- Holds a drone's flight controller and four small units on soft mounts, away from rotor vibration at 43 Hz.
- Datum: the tray's centre; x left, y aft, mm.
- Mounts: four at (±48, ±58), 12 high, M3, 0.8 N/mm each.
- Units (size; M3 screws), 162 g together:
  - flight controller 44 x 80; (0, ±34)
  - data radio 30 x 57; (-42, -0.5) and (-42, 44.5)
  - receiver 26 x 36; (-42, -38) and (-42, -14)
  - network switch 34 x 45; (42, 9.5) and (42, 42.5)
  - lidar interface 30 x 42; (42, -37) and (42, -7)
- Units are fitted and removed from above; the underside is out of reach.
- A bulkhead stands at y -68, and frame posts at x ±89.
- Dry bay, -10 to 40 C outside. One per aircraft, 40 a year.

The tray should be light and flat, and its swing must stay well below 43 Hz. Four mounts give 3.2 N/mm. With units, tray, screws and plugs at about 0.23 kg, the frequency is √(3,200/0.23)/2π = 19 Hz.

I cut it from 1.5 mm 6061-T6 by laser, then tumble and anodise it. At 118 x 130 mm it reaches just past the mounts and leaves 3 mm to the bulkhead for movement.

Under each unit a window takes out metal that carries nothing, 4 mm in from the unit's sides and 12 mm from its ends. The strips that remain hold the screws. Two notches, 52 mm wide and 20 mm deep, do the same at the front and rear edges. The bare tray comes to about 38 g.

The ten unit holes are for clinch nuts pressed in from below, so every unit can be changed with one driver from above. They are 4.3 mm wide: an M3 clinch nut's shank measures up to 4.22 mm and needs a hole of 4.25 to 4.33 mm, so 4.2 mm would be 0.05 mm too small. The laser can't be trusted to keep within that 0.08 mm, so it cuts them at 4.1 mm, and they are reamed to 4.3 mm after anodising, before the nuts are pressed in.

The part in CadQuery (millimetres):

```python
"""Avionics tray. With its units it weighs 0.23 kg, and swings on its dampers at 19 Hz: well under the rotors' 43 Hz."""

import cadquery as cq

CLEAR = {3: 3.4, 4: 4.5, 5: 5.5, 6: 6.6}  # clearance holes
CLINCH_HOLE = {3: 4.3, 4: 5.4}  # M3: cut at 4.1, and reamed after anodising
AVIONICS = (118, 130)
AVIONICS_T = 1.5
DAMPERS = [(x, y) for x in (-48, 48) for y in (-58, 58)]
UNITS = {"Flight controller": (44, 80, 22, 0, 0), "Data radio": (30, 57, 13, -42, 22), "Control receiver": (26, 36, 12, -42, -26),
         "Ethernet switch": (34, 45, 14, 42, 26), "Lidar interface": (30, 42, 16, 42, -22)}
UNIT_SCREW = 6
UNIT_SCREWS = [(x, y + s * (length / 2 - UNIT_SCREW)) for _, length, _, x, y in UNITS.values() for s in (-1, 1)]


def rounded_plate(width, length, radius):
    return (
        cq.Workplane("XY")
        .box(width, length, AVIONICS_T, centered=(True, True, False))
        .edges("|Z")
        .fillet(radius)
    )


tray = rounded_plate(*AVIONICS, 6)
for wide, long, _, x, y in UNITS.values():
    tray = tray.cut(rounded_plate(wide - 8, long - 4 * UNIT_SCREW, 4).translate((x, y, 0)))
for y in (-AVIONICS[1] / 2, AVIONICS[1] / 2):
    tray = tray.cut(rounded_plate(52, 40, 6).translate((0, y, 0)))

result = (
    tray.faces(">Z")
    .workplane(origin=(0, 0, 0))
    .pushPoints(DAMPERS)
    .hole(CLEAR[3])
    .pushPoints(UNIT_SCREWS)
    .hole(CLINCH_HOLE[3])
)
```
